A child's trunk belt hangs from the two hip housings of a walker, by one sewn loop of 38 mm webbing on each side. This part carries the loop's steel cross bar. If a 50 kg child goes limp, one side may take the full 500 N, straight down.

Take the bar's middle as datum, x along the bar and y into the housing. The bar lies on top of the part and is held by two M5 screws from above, at x ±28, y 5.5. The housing's inner wall begins at y 20 and may be cut to let the part through. A steel rim stands at y 152, and the top sheet lies directly above. All three can be welded to. The belt comes off for washing. The maker needs 400 a year.

The loop is sewn shut, so the bar has to go through it first and then be fixed at both ends. That calls for a fork. Its gap is 40 mm wide for the 38 mm webbing, between two 16 mm prongs with tapped M5 holes.

Welded only to the thin wall, the tab would bend the sheet. So it runs on as a beam under the top sheet to the rim at y 152. At the wall the moment is 500 N × 20 mm = 10 N m, or 33 MPa across 72 × 5 mm. Beyond the wall the part narrows to a 24 mm tail. Where the tail begins, about 8 N m remain, or 79 MPa, well below the 355 MPa yield of S355.

The blank is laser cut from 5 mm plate and tapped in a jig. It is then tumbled, because a sharp laser edge would cut the webbing.

The model, in FreeCAD:

```python
"""Belt tab. A beam under the housing's top, from its wall to its rim. Its fork carries the belt bar on y = 0. z = 0 is the middle of the tab's plate, 5 mm below the middle of the bar, which is 5 mm thick too."""

import math

import FreeCAD as App
import Part
from FreeCAD import Vector

SIDES = (1, -1)  # the two prongs, toward +x and -x
WEBBING = 2
HOUSING_Y = (146, 283)
RIM_T = 5
BELT_Y = 125
HANGER_Y = BELT_Y + WEBBING / 2
HANGER_W = 38
TAB_T, TAB_GAP, TAB_PRONG, TAB_TAIL = 5, HANGER_W + 2, 16, 24
TAB_W, TAB_SCREWS = TAB_GAP + 2 * TAB_PRONG, [(way * (TAB_GAP + TAB_PRONG) / 2, (TAB_PRONG - TAB_T) / 2) for way in SIDES]


def holes(spots, d):
    """Cylinders that cut the holes through the plate."""
    return [Part.makeCylinder(d / 2, TAB_T + 2, Vector(x, y, -TAB_T / 2 - 1)) for x, y in spots]


def outline(corners):
    """A polygon with round corners; the third number gives a corner its own radius."""
    points = [Vector(x, y, 0) for x, y, r in corners]
    arcs = []
    for i, (x, y, r) in enumerate(corners):
        p = points[i]
        u = (points[i - 1] - p).normalize()
        v = (points[(i + 1) % len(points)] - p).normalize()
        half_angle = u.getAngle(v) / 2
        reach = r / math.tan(half_angle)
        middle = (u + v).normalize() * (r / math.sin(half_angle) - r)
        arcs.append((p + u * reach, p + middle, p + v * reach))
    edges = []
    for i, arc in enumerate(arcs):
        edges.append(Part.Arc(*arc).toShape())
        edges.append(Part.LineSegment(arc[2], arcs[(i + 1) % len(arcs)][0]).toShape())
    return Part.Face(Part.Wire(edges))


half, tail, neck, end = TAB_W / 2, TAB_TAIL / 2, HOUSING_Y[0] - HANGER_Y + 8, HOUSING_Y[1] - RIM_T - HANGER_Y
right = [(TAB_GAP / 2, 1.5 * TAB_T, 2), (TAB_GAP / 2, -TAB_T / 2, 1), (half, -TAB_T / 2, 4), (half, neck, 4), (tail, neck + 20, 10), (tail, end, 1)]
face = outline(right + [(-x, y, r) for x, y, r in right[::-1]])
plate = face.translated(Vector(0, 0, -TAB_T / 2)).extrude(Vector(0, 0, TAB_T))

result = plate.cut(holes(TAB_SCREWS, 5))
Part.show(result)
```
